Fifty times a year a short prop is needed between two horizontal members in the side of a welded machine bench. The lower member's top face is the datum; the upper member's underside lies 423 mm above it, both are 45 wide, and a flat upright 45 wide rises directly behind the prop and is joined to it. It carries at most about 1 kN straight down, and the finished frame is painted and used indoors.

With 1 kN straight down, strength hardly matters. What counts is that the prop meets three flat neighbours without fitting work. I saw S235 square tube, 45 x 45 x 2 mm, to 423 mm with square ends. Its sides are then flush with both members, and its back lies flat on the upright for welding.

With 7 mm² off for the rounded corners, the section has 45² - 41² - 7 = 337 mm² of steel, so the load makes only 3 N/mm². A smaller tube would carry it too, but would leave steps at the joints. The 2 mm wall is there for the welder more than for the load. Nothing is screwed to the prop, so it has no holes.

The model, in build123d:

```python
"""Side post."""

from build123d import *

UP = (0, 0, 1)
BACK = (0, 1, 0)
RIGHT = (1, 0, 0)
CUT = Mode.SUBTRACT
BENCH_Z = 690
FOOT_Z = 105
TUBE = 45
RAIL_H = 80  # height of the lower and of the upper member
TUBE_WALL = 2
BENCH_T = 2
APRON_Z = BENCH_Z - BENCH_T - RAIL_H


def push(axis, sketch, span, mode=Mode.ADD):
    """Extrudes a sketch along an axis over a span. The sketch is drawn in (y, z) for X, (x, z) for Y and (x, y) for Z."""
    low, high = sorted(span)
    plane, way = {"X": (Plane.YZ.offset(low), RIGHT), "Y": (Plane.XZ.offset(-low), BACK), "Z": (Plane.XY.offset(low), UP)}[axis]
    extrude(plane * sketch, high - low, dir=way, mode=mode)


def tube(axis, w, h, wall, span):
    """Square or rectangular hollow section about an axis."""
    with BuildSketch() as section:
        RectangleRounded(w, h, 1.5 * wall)
        RectangleRounded(w - 2 * wall, h - 2 * wall, 0.5 * wall, mode=CUT)
    push(axis, section.sketch, span)


axis = "Z"
w = TUBE
h = TUBE
span = (0, APRON_Z - FOOT_Z - RAIL_H)
wall = TUBE_WALL

with BuildPart() as piece:
    tube(axis, w, h, wall, span)

result = piece.part
```
